This piece turns a servo's arm. Datum: its axis, z 0 at 0.6 mm above the lower bearing's bottom face; x points away from the driving gear at neutral. All mm.

- Bearings: 5 x 9 x 3 from z −0.6, turning on a fixed boss; 6 x 10 x 3 from z 8.7.
- Driven at 10.8 by a glass-filled nylon pinion: 10 teeth, module 0.6, 25°, shift +0.1, z 1.15 to 5.6. Ratio 2.6:1. Above it a wheel leaves radius 3.5 free.
- A sensor shaft, 3 across with 1.9 flats parallel to y, comes up to z 5.3 and must follow without play.
- Fixed stops: faces parallel to the rays at ±95° from x, 1.3 beyond them, from radius 5.5 out, z 5.8 up.
- Arm: toward −y at neutral, in line with a spline tooth; 25-tooth spline, 5.9 over 5.4, ending at z 16.8; 2.3 thread-forming screw.

Stall torque 0.41 N·m, arm load 20 N. Walls at radius 8.6; up to z 0.2 a lip stands further in, at 7.7. 50,000 a year.

Wheel, shaft, spline and stop lug are one acetal moulding, so no joint in it can slip. Acetal keeps its size, which the sensor's grip needs. It runs well on plain nylon, but this pinion's glass fibres can wear it, so the teeth must be greased and their wear measured in a life test.

The 26-tooth wheel is 4.8 mm thick and takes 0.41 / 0.0078 = 53 N. I estimate 62 MPa in the tooth notch against about 65 MPa, so long stalls must be avoided and the teeth tested.

The lower bearing presses into the wheel itself, 0.04 mm tight, which saves height. Above it, four lands grip the sensor's flats by 0.09 mm. At neutral the flats can still slide along y, the way the teeth push, which spares the sensor a side load there.

The lug is 2.6 mm wide and reaches 6.8 mm out, so it meets the stops at ±95° with about 67 N.

Such a thick wheel shrinks as it cools. The hub's end is 13.4 mm across to take three 1.5 mm gates, which keep feeding it.

The model, in build123d:

```python
"""Output gear. Wheel, stop lug, shaft and spline in one; z = 0 is the hub's underside."""

from collections import namedtuple
from math import acos, cos, pi, radians, sin, tan
from build123d import *

DRAFT = 0.5
EDGE_R = 0.3
Stage = namedtuple("Stage", "module pinion wheel angle shift addendum clearance pinion_backlash wheel_backlash")
STAGE_4 = Stage(0.6, 10, 26, 25, 0.1, 1.0, 0.2, 0.06, 0)  # driving pinion to this wheel: coarse, broad-footed teeth that bear the stall
END_PLAY, LEAD_IN = 0.2, 0.3
BEARING_PRESS, BEARING_SLIP = 0.04, 0.02  # on the outer rings; in the inner rings
Z_OUTPUT, Z_OUT_WHEEL, OUT_FACE = 24.6, 25.2, 4.8
OUT_HUB_R, OUT_SHOULDER_R = 6.8, 3.3  # the hub's end is wide enough for the gates that feed the thick wheel
LOW_BEARING_D = 9.0
LOW_BEARING_W = 3.0
Z_LOW_BEARING = 24.0
BEARING_BORE = 6.0
BEARING_W = 3.0
Z_BEARING = 33.3
LUG_W = 2.6
LUG_R = 6.8
LUG_H = 2.6
SPLINE_TEETH, SPLINE_D, SPLINE_ROOT_D, Z_SHAFT_TOP = 25, 5.9, 5.4, 41.4  # standard 25T servo spline, the count of its teeth
HORN_ANGLE = -90
HORN_PILOT_D = 1.85
POT_SHAFT_D = 3.0
POT_FLATS = 1.9
Z_KEY_POCKET, KEY_PLAY, KEY_GRIP, KEY_RELIEF_W, KEY_RELIEF = 30.4, 0.3, 0.09, 1.6, 0.1
ON_BASE = (Align.CENTER, Align.CENTER, Align.MIN)


def up(z, x=0.0):
    """A sketch plane that extrudes upward."""
    return Plane((x, 0, z), x_dir=(1, 0, 0), z_dir=(0, 0, 1))


def down(z, x=0.0):
    """A sketch plane that extrudes downward."""
    return Plane((x, 0, z), x_dir=(1, 0, 0), z_dir=(0, 0, -1))


def polar(radius, angle):
    return radius * cos(angle), radius * sin(angle)


def teeth(stage, count, shift, backlash, turn):
    """Involute spur teeth; each gap ends in one full radius, tangent to both flanks. A tooth points along +x before the outline is turned by so many pitches."""
    alpha, pitch, gap = radians(stage.angle), stage.module * count / 2, pi / count
    base, tip = pitch * cos(alpha), pitch + stage.module * (stage.addendum + shift)
    root = pitch - stage.module * (stage.addendum + stage.clearance - shift)

    def lean(radius):
        return acos(min(base / radius, 1))

    def half(radius):
        return (pi / 2 + 2 * shift * tan(alpha) - backlash) / count + tan(alpha) - alpha - tan(lean(radius)) + lean(radius)

    def floor(radius):
        """How deep a root radius reaches that leaves the flanks here."""
        opening = gap - half(radius)
        return radius * (cos(lean(radius)) - sin(opening)) / cos(opening + lean(radius))

    form, high = root, tip
    while high - form > 1e-7:
        middle = (form + high) / 2
        form, high = (middle, high) if floor(middle) < root else (form, middle)
    radii = [form + (tip - form) * k / 6 for k in range(7)]
    with BuildLine() as tooth:
        for side in (-1, 1):
            Spline([polar(r, side * half(r)) for r in radii], tangents=[polar(1, side * (half(r) - lean(r))) for r in (form, tip)])
        ThreePointArc(polar(tip, -half(tip)), (tip, 0), polar(tip, half(tip)))
        ThreePointArc(polar(form, half(form)), polar(root, gap), polar(form, 2 * gap - half(form)))
    with BuildSketch() as outline:
        make_face([edge.rotate(Axis.Z, (k + turn) * 360 / count) for k in range(count) for edge in tooth.edges()])
    return outline.sketch


def wheel_teeth(stage, turn=0.0):
    return teeth(stage, stage.wheel, -stage.shift, stage.wheel_backlash, turn)


def spline(play=0.0):
    """The output's serration, with blunt tips and roots."""
    step = 2 * pi / SPLINE_TEETH
    corners = ((SPLINE_ROOT_D, -0.4), (SPLINE_D, -0.1), (SPLINE_D, 0.1), (SPLINE_ROOT_D, 0.4))
    with BuildSketch() as outline:
        Polygon(*[polar((d + play) / 2, (k + part) * step) for k in range(SPLINE_TEETH) for d, part in corners], align=None)
    return outline.sketch


def pot_key(diameter, flats):
    """The two flats on the potentiometer's shaft. At neutral they lie along y, the way in which the teeth push."""
    with BuildSketch() as key:
        Circle(diameter / 2)
        Rectangle(flats, 2 * diameter, mode=Mode.INTERSECT)
    return key.sketch


def pilot_mouth(pilot):
    """The lead-in of a thread-forming screw, for a pilot hole that runs toward +z."""
    with BuildPart() as mouth:
        Cone(pilot / 2 + LEAD_IN, pilot / 2 - 0.1, 0.5, align=ON_BASE)
    return mouth.part


z_wheel, z_face = Z_OUT_WHEEL - Z_OUTPUT, Z_OUT_WHEEL + OUT_FACE - Z_OUTPUT
z_shoulder, z_top = Z_BEARING - Z_OUTPUT, Z_SHAFT_TOP - Z_OUTPUT
seat, z_floor = (BEARING_BORE - BEARING_SLIP) / 2, Z_LOW_BEARING + LOW_BEARING_W - Z_OUTPUT
with BuildPart() as gear:
    with BuildSketch(up(z_wheel)):
        add(wheel_teeth(STAGE_4, 0.5))
    extrude(amount=OUT_FACE)
    with BuildSketch(Plane.XZ):  # hub, shoulder and bearing seat
        Polygon((0, 0), (OUT_HUB_R - 0.1, 0), (OUT_HUB_R, z_face), (OUT_SHOULDER_R + EDGE_R / 2, z_face), (OUT_SHOULDER_R, z_face + EDGE_R / 2),
                (OUT_SHOULDER_R - 0.03, z_shoulder), (seat, z_shoulder), (seat, z_shoulder + BEARING_W), (0, z_shoulder + BEARING_W), align=None)
    revolve(axis=Axis.Z)
    with BuildSketch(up(z_shoulder + BEARING_W)):
        add(spline(), rotation=HORN_ANGLE)
    extrude(amount=z_top - z_shoulder - BEARING_W)
    with BuildSketch(Plane.XZ):  # lead-in of the spline
        Polygon((SPLINE_D / 2 - 0.35, z_top), (SPLINE_D / 2 + 0.1, z_top - 0.45), (SPLINE_D / 2 + 0.1, z_top), align=None)
    revolve(axis=Axis.Z, mode=Mode.SUBTRACT)
    with BuildSketch(up(z_face)):  # stop lug
        Rectangle(LUG_R, LUG_W, align=(Align.MIN, Align.CENTER))
    extrude(amount=LUG_H, taper=DRAFT)
    with BuildSketch(Plane.XZ):  # seat of the lower bearing, relieved over the inner ring
        bore, relief = (LOW_BEARING_D - BEARING_PRESS) / 2, LOW_BEARING_D / 2 - 0.7
        Polygon((0, 0), (bore + LEAD_IN, 0), (bore, LEAD_IN), (bore, z_floor), (relief, z_floor), (relief - END_PLAY, z_floor + END_PLAY), (0, z_floor + END_PLAY),
                align=None)
    revolve(axis=Axis.Z, mode=Mode.SUBTRACT)
    with BuildSketch(up(z_floor)):  # four lands grip the edges of the potentiometer's flats, which are free to slide along them
        add(pot_key(POT_SHAFT_D + KEY_PLAY, POT_FLATS - KEY_GRIP))
        Rectangle(POT_FLATS + 2 * KEY_RELIEF, KEY_RELIEF_W)
    extrude(amount=Z_KEY_POCKET - Z_OUTPUT - z_floor, mode=Mode.SUBTRACT)
    with BuildSketch(down(z_top)):
        Circle(HORN_PILOT_D / 2)
    extrude(amount=Z_SHAFT_TOP - Z_KEY_POCKET, taper=DRAFT, mode=Mode.SUBTRACT)
    with Locations(down(z_top)):
        add(pilot_mouth(HORN_PILOT_D), mode=Mode.SUBTRACT)

result = gear.part
```
